The top tie joins the two upright torso plates of a toy robot and carries its rocking head. Take the tie's centre as datum, which is also the rocking axis.

The plates' inner faces are 11.4 mm in front and behind; each is 2.5 mm thick and has a slot for a tab 10 mm wide. The head's neck is an upright plate, 2.5 mm thick, standing fore and aft. Its waist is 14 mm wide and 4 mm high, between parts 18.5 mm wide above and below, and it tilts 25° to each side. The neck arrives complete, so it cannot drop in from above. A separate closing piece may be cut to suit whatever opening you leave.

When fully tilted, the head reaches the level of your top face about 12.5 mm from the middle. The robot may be lifted by its head, 1.6 N. Children fit it by hand, without glue. 20,000 a year.

The neck's waist has to tilt inside this piece, so thickness matters. In 2.5 mm sheet, a 2.5 mm neck at 25° needs 2.5/cos 25° + 2.5 × tan 25° = 3.9 mm of slot; I make it 4 mm. Lengthwise it is 14.6 mm, which gives the neck 0.3 mm of play at each end. A fixed 4 mm would not do, though: 2.6 mm sheet needs 4.1 mm, and the neck would jam short of 25°. Plywood sold as 2.5 mm can well be that thick. NECK_GAP is therefore 1.6 × PLY, since 25° needs 1.57 × PLY: 4 mm in 2.5 mm sheet, and 4.16 mm in 2.6 mm. The same sum holds for the neck's waist, so I ask the neck's designer to make it 1.6 × PLY high too. Half of that growth, 0.08 mm in 2.6 mm sheet, should come off the part above the waist, so that the head stays at its height. The closing piece is cut with the same NECK_GAP, which makes it 0.08 mm shorter in that sheet.

Since the neck must come in from the side, I open a way to the right edge. It is a dovetail, 16.9 mm wide at the slot and 14.5 mm at the edge. The neck still passes, but the closing piece, pressed in from above or below, cannot slide out sideways. Just beside the tabs the opening leaves 3.4 mm of wood at each side, the thinnest place.

The tie is 19 mm wide, so the tilted head stays clear. Its tabs run through both plates and end flush, 27.8 mm overall. It is laser-cut plywood, with chamfered tab corners that find the slots.

CAD program (build123d, mm):

```python
"""Top tie."""

from build123d import *

PLY = 2.5  # set to the measured thickness of each batch, so that the tabs end flush and the neck can tilt
GRIP = 0.08  # the dovetail opening is this much narrower than the closing piece that is pressed into it
LEAD_IN = 0.4  # chamfer on the corners of tabs
WIDE_TAB = 10
CASE_W = 22.5
TIE_W = 19
CASE_PLAY = 0.3  # CASE_W and this make up the clear space between the torso plates
BAY = CASE_W + CASE_PLAY
NECK_TAB = 14
NECK_GAP = 1.6 * PLY  # width of the tie's slot and height of the neck's notches, which ride on its ends; 25° of tilt needs 1.57 * PLY
NECK_PLAY = 0.3  # fore and aft, each way
GATE_FLARE = 1.2  # of each flank of the dovetail
NECK_SLOT = NECK_TAB + 2 * NECK_PLAY


def tenon(length, width):
    """A strip with chamfered corners; what stands out of a plate is its tab."""
    with BuildSketch() as strip:
        Rectangle(length, width)
        chamfer(strip.vertices(), LEAD_IN)
    return strip.sketch


def dovetail(inset=0):
    """The way from the neck's slot to the tie's right edge."""
    inner, outer = NECK_SLOT / 2 + GATE_FLARE - inset, NECK_SLOT / 2 - inset
    with BuildSketch() as outline:
        Polygon((-inner, NECK_GAP / 2), (inner, NECK_GAP / 2), (outer, TIE_W / 2), (-outer, TIE_W / 2), align=None)
    return outline.sketch


with BuildPart() as tie:
    with BuildSketch():
        Rectangle(BAY, TIE_W)
        add(tenon(BAY + 2 * PLY, WIDE_TAB))
        Rectangle(NECK_SLOT, NECK_GAP, mode=Mode.SUBTRACT)  # the neck rocks in it
        add(dovetail(GRIP / 2), mode=Mode.SUBTRACT)  # the neck slides in here
    extrude(amount=PLY / 2, both=True)

result = tie.part
```
